One sheet of a stator tooth. Twelve separate teeth, each 54 mm long, are wound singly and then closed into a ring.

- Datum: the motor's axis, with the tooth along +y. Each tooth has 30° of the ring.
- Outside: an aluminium frame, bore 73 K7, which must still grip the ring at 95 °C.
- Inside: a rotor 42 mm across; the air gap should be 0.5 mm.
- On the tooth: 34 turns of 0.9 mm wire over film 0.2 mm thick.
- Neighbouring teeth must find their place by themselves, and are then welded along the outer seams. The beads must not touch the frame.
- A 3 mm pin in the frame reaches in to radius 35.1 mm behind one tooth, and takes 195 N.
- Magnet flux: about 0.5 mWb at its peak in each tooth, at up to 300 Hz.
- 38.9 million sheets a year.

At nearly 39 million a year only a progressive die will do. The sheet is 0.5 mm M400-50A, insulated to limit eddy currents at 300 Hz. Two half-sheared dimples, 1.5 mm across and 0.25 high, lock each sheet to the next in the die. If every sheet had them, each tooth's stack would also lock to the next tooth's. So the die has a stroke that punches them right through, as 1.48 mm holes, in the first sheet of each tooth, about one in 108: the second sheet's dimples still grip in the holes, but nothing reaches into the tooth before. The program draws the common sheet, or this first one if FIRST_SHEET is set to True. The stack's height triggers the stroke, not a count: sheet only 2% too thick would make a tooth of 108 sheets 1.1 mm too long.

The tooth is 6 mm wide: 0.5 mWb / (6 × 54 mm²) is about 1.5 T. A shoe 9 mm wide holds the coil and leaves a slot opening of 2.2 mm. The yoke is 4.4 mm deep at the tooth's flanks but only 2.9 mm at the seam's weld groove, the tightest neck for the flux.

The outside is 73.09 mm, tight enough to keep some grip in warm aluminium. A round tongue of 0.6 mm radius enters a groove with 0.03 mm of play in the next tooth. Weld grooves 0.5 mm deep keep the beads below the fit. Every back has a groove 3.06 wide and 1.5 deep, so any tooth can take the pin.

The part in CadQuery (millimetres):

```python
"""Lamination. Two half-sheared dimples lock it to the next sheet. The groove in its back takes the winder's chuck, and on one tooth the stator pin."""

import math
import cadquery as cq

REAR_SPIGOT_D = 73
TEETH = 12
LAMINATION_T = 0.5
CORE_D, CORE_SHRINK, STATOR_BORE = REAR_SPIGOT_D, 0.09, 43  # a K7 bore still grips by 0.02 at 95 C; the fit centres and cools the core, and a pin keys it
PIN_GROOVE_W = 3.06
PIN_GROOVE_DEPTH = 1.5
TOOTH_W, SHOE_W, SHOE_Y, YOKE_Y, SLOT_R = 6, 9, 22.8, 32, 0.3
TONGUE_R, TONGUE_PLAY, TONGUE_AT, WELD_GROOVE_R, WELD_GROOVE_DEPTH = 0.6, 0.03, 34.55, 0.9, 0.5
DIMPLE_D, DIMPLE_H, DIMPLE_PRESS, DIMPLE_YS = 1.5, 0.25, 0.02, (24.8, 30)
FIRST_SHEET = False  # True draws the first sheet of each tooth: holes right through, so that it doesn't lock to the tooth before


def polar(r, degrees):
    return r * math.cos(math.radians(degrees)), r * math.sin(math.radians(degrees))


def discs(points, r, height, z=0):
    return cq.Workplane("XY").workplane(offset=z).pushPoints(points).circle(r).extrude(height)


half, outer = 180 / TEETH, (CORE_D + CORE_SHRINK) / 2

sector = (
    cq.Workplane("XY")
    .polyline([(0, 0), polar(CORE_D, 90 - half), polar(CORE_D, 90 + half)])
    .close()
    .extrude(LAMINATION_T)
)
tooth = cq.Workplane("XY").circle(outer).circle(STATOR_BORE / 2).extrude(LAMINATION_T).intersect(sector)
for width, y in ((TOOTH_W, (SHOE_Y + YOKE_Y) / 2), (SHOE_W, SHOE_Y)):
    tooth = tooth.cut(
        cq.Workplane("XY")
        .pushPoints([(s * (width + YOKE_Y) / 2, y) for s in (-1, 1)])
        .rect(YOKE_Y, YOKE_Y - SHOE_Y)
        .extrude(LAMINATION_T)
    )
tooth = tooth.edges("|Z").filter(lambda e: abs(abs(e.Center().x) - TOOTH_W / 2) < 1e-4).fillet(SLOT_R)

pin_groove = (
    cq.Workplane("XY")
    .box(PIN_GROOVE_W, 2 * PIN_GROOVE_DEPTH, LAMINATION_T, centered=(True, True, False))
    .edges("|Z")
    .fillet(SLOT_R)
    .translate((0, outer, 0))
)
weld_grooves = [polar(outer - WELD_GROOVE_DEPTH + WELD_GROOVE_R, 90 + s * half) for s in (-1, 1)]  # the seam's bead lies below the fit
lamination = (
    tooth.union(discs([polar(TONGUE_AT, 90 - half)], TONGUE_R, LAMINATION_T))
    .cut(discs([polar(TONGUE_AT, 90 + half)], TONGUE_R + TONGUE_PLAY, LAMINATION_T))
    .cut(discs(weld_grooves, WELD_GROOVE_R, LAMINATION_T))
    .cut(pin_groove)
)

dimples = [(0, y) for y in DIMPLE_YS]
lamination = lamination.cut(discs(dimples, (DIMPLE_D - DIMPLE_PRESS) / 2, LAMINATION_T if FIRST_SHEET else DIMPLE_H))
if not FIRST_SHEET:
    lamination = lamination.union(discs(dimples, DIMPLE_D / 2, DIMPLE_H, z=LAMINATION_T))

result = lamination
```
